This part holds the worm of a pan-tilt drive against its wheel. Position is everything: the mesh has 0.05 mm of play.

Datum: the wheel's axis (z) and its mid-plane. The worm lies along x, at y = -33, z = 0.
- Mounting face above, at z = 16, with M4 threads at (±6, -47.5) and reamed 5 mm holes at (±14, -47.5).
- Wheel: 53 mm over its tips.
- Worm: thread 18 mm across. Bearings 8 × 19 × 6 at its ends, outer faces within x = ±26. They slide in with the worm.
- A 3 mm plate closes each end, with M3 screws at (y, z) = (-47.5, -7.5) and (-25, 12).
- Nothing may reach beyond y = -56.

Design load: 990 N along the worm, when someone pushes a camera through its middle. Greased, inside a closed head. 160 a year.

The mesh depends on the distance from the wheel's axis to the worm's, and on both worm bearings lining up. I mill the part from a block of 6061 and bore both seats in one pass, 19.01 mm right through. The worm's 18 mm thread goes in the same way, helped by a 0.5 mm lead-in.

Two 5 mm dowels 28 mm apart fix the position and carry the 990 N. They lie 22.5 mm to the side of the mesh, where that force acts, and with that twist, and the 360 N that push the worm off its wheel, the worse one sees about 56 MPa in shear. Two M4 screws between them hold the block to its face.

The block is 52 mm long, so the end plates close directly on bearings and shims. It runs from y = -52 to -21 and from z = -13 to 16. A round cut of 27.5 mm radius gives the wheel 1 mm of air and opens the bore to it. That opening ends 14 mm from the middle, so each bearing still sits in a full ring.

M3 threads 6.5 mm deep hold the end plates; at 990 N each of the two screws carries about half, and some prying on top.

The model, in build123d:

```python
"""Worm housing."""

from functools import cache
from build123d import *

SNUG = 0.01
MODULE = 1
WHEEL_TEETH = 50
WHEEL_HUB = 16
WORM_D = 16
WORM_OFF = (MODULE * WHEEL_TEETH + WORM_D) / 2
WORM_BLOCK = 26
BLOCK_Y, BLOCK_UNDER, WORM_SEAT, WORM_LEAD_IN = (-52, -21), -13, 19 + SNUG, 0.5
BLOCK_SCREWS, BLOCK_DOWELS = ([(x, -47.5) for x in (-span, span)] for span in (6, 14))
BLOCK_END_SCREWS = [(7.5, -14.5), (-12, 8)]
DOWEL_D = 5
END_THREAD = 6.5
PITCH = {3: 0.5, 4: 0.7, 5: 0.8, 6: 1, 8: 1.25, 12: 1.5}  # ISO metric threads; M12 is the fine thread of cable glands
CLEAR = {3: 3.4, 4: 4.5, 5: 5.5, 6: 6.6, 8: 9}
UP = (0, 0, 1)
RIGHT = (1, 0, 0)
ON_BASE, FROM_TOP = (Align.CENTER, Align.CENTER, Align.MIN), (Align.CENTER, Align.CENTER, Align.MAX)
CUT = Mode.SUBTRACT


def level(points, z, shift=(0, 0)):
    return [(x + shift[0], y + shift[1], z) for x, y in points]


def spots(points, way):
    """A place at each point, with its z along the way."""
    return [Plane(p, z_dir=way).location for p in points]


def rod(d, z0, z1, at=((0, 0),), mode=Mode.ADD):
    with Locations(*level(at, z0)):
        Cylinder(d / 2, z1 - z0, align=ON_BASE, mode=mode)


def drill(points, way, d, depth):
    """Holes into the face that looks along the way."""
    with Locations(*spots(points, way)):
        Cylinder(d / 2, depth, align=FROM_TOP, mode=CUT)


def tap(points, way, m, depth):
    """Blind threads, with the tap drill's hole beyond them."""
    drill(points, way, m, depth)
    drill(points, way, round(m - PITCH[m], 1), depth + 2 * PITCH[m])


def rounded(points):
    """A polygon; a third number is that corner's radius."""
    with BuildSketch() as shape:
        Polygon(*[p[:2] for p in points], align=None)
        for x, y, r in (p for p in points if len(p) > 2 and p[2]):
            fillet(shape.vertices().sort_by_distance((x, y, 0))[0], r)
    return shape.sketch


def block_outline():
    with BuildSketch() as outline:
        add(rounded([(x, y, 1) for x, y in ((-WORM_BLOCK, BLOCK_Y[0]), (WORM_BLOCK, BLOCK_Y[0]), (WORM_BLOCK, BLOCK_Y[1]), (-WORM_BLOCK, BLOCK_Y[1]))]))
        Circle(MODULE * (WHEEL_TEETH + 5) / 2, mode=CUT)  # room for the wheel
    return outline.sketch


def block_end(s):
    return [(s * WORM_BLOCK, v - WORM_OFF, -u) for u, v in BLOCK_END_SCREWS]


@cache
def make_worm_housing():
    with BuildPart() as block:
        extrude(Pos(0, 0, BLOCK_UNDER) * block_outline(), WHEEL_HUB - BLOCK_UNDER, dir=UP)
        with Locations(*spots([(WORM_BLOCK, -WORM_OFF, 0)], RIGHT)):  # H7: the worm slides in with both bearings on it
            CounterSinkHole(WORM_SEAT / 2, WORM_SEAT / 2 + WORM_LEAD_IN, 2 * WORM_BLOCK, 90)
        rod(DOWEL_D, BLOCK_UNDER, WHEEL_HUB, BLOCK_DOWELS, CUT)
        rod(CLEAR[4], BLOCK_UNDER, WHEEL_HUB, BLOCK_SCREWS, CUT)
        for s in (1, -1):
            tap(block_end(s), (s, 0, 0), 3, END_THREAD)
    return block.part


result = make_worm_housing()
```
